A lifting handle folds by hand on a bolt at each end. One spacer on either side of each leg keeps the leg central in its bracket.

- The bracket's inner faces are 40 mm apart, and the leg between them is 25 mm wide. Both are stainless steel.
- The bolt is M8 with a plain shank, through 8.5 mm holes.
- The bolt's axis lies 25 mm above the bracket's floor.
- The handle turns through about 187°, a few times per deployment, and must still move freely after nine months in sea water without grease.
- During a crane lift the leg may press sideways on a spacer with up to 570 N.
- Forty spacers a year.

Stainless rubbing on stainless tends to gall, and nobody will grease this joint, so the spacer is plastic. Acetal takes up little water and slides well on steel.

Each side has (40 − 25) / 2 = 7.5 mm to fill. I make the ring 7 mm thick, which leaves 0.5 mm a side so that the handle drops freely even with some salt or paint in the joint. The 8.5 mm bore matches the other holes on the bolt.

An outside diameter of 16 mm stays well clear of the bracket's floor. After the 0.5 mm outer chamfers, about 120 mm² of face remains, so 570 N presses with under 5 MPa, which acetal carries easily.

A plain ring like this is turned and parted off from rod.

CAD program (FreeCAD, mm):

```python
"""Bail spacer."""

import FreeCAD as App
import Part
from FreeCAD import Vector

CHAMFER = 0.5
BRACKET_W = 50
BRACKET_T = 5
BAIL_TUBE = 25
BAIL_HOLE = 8.5
BAIL_SPACER_D, BAIL_SPACER_T = 16, (BRACKET_W - BAIL_TUBE) / 2 - BRACKET_T - 0.5
d = BAIL_SPACER_D
bore = BAIL_HOLE
t = BAIL_SPACER_T
edge = CHAMFER

disc = Part.makeCylinder(d / 2, t)
if edge:
    disc = disc.makeChamfer(edge, [e for e in disc.Edges if isinstance(e.Curve, Part.Circle)])
disc = disc.cut(Part.makeCylinder(bore / 2, t + 2, Vector(0, 0, -1)))

result = disc
Part.show(result)
```
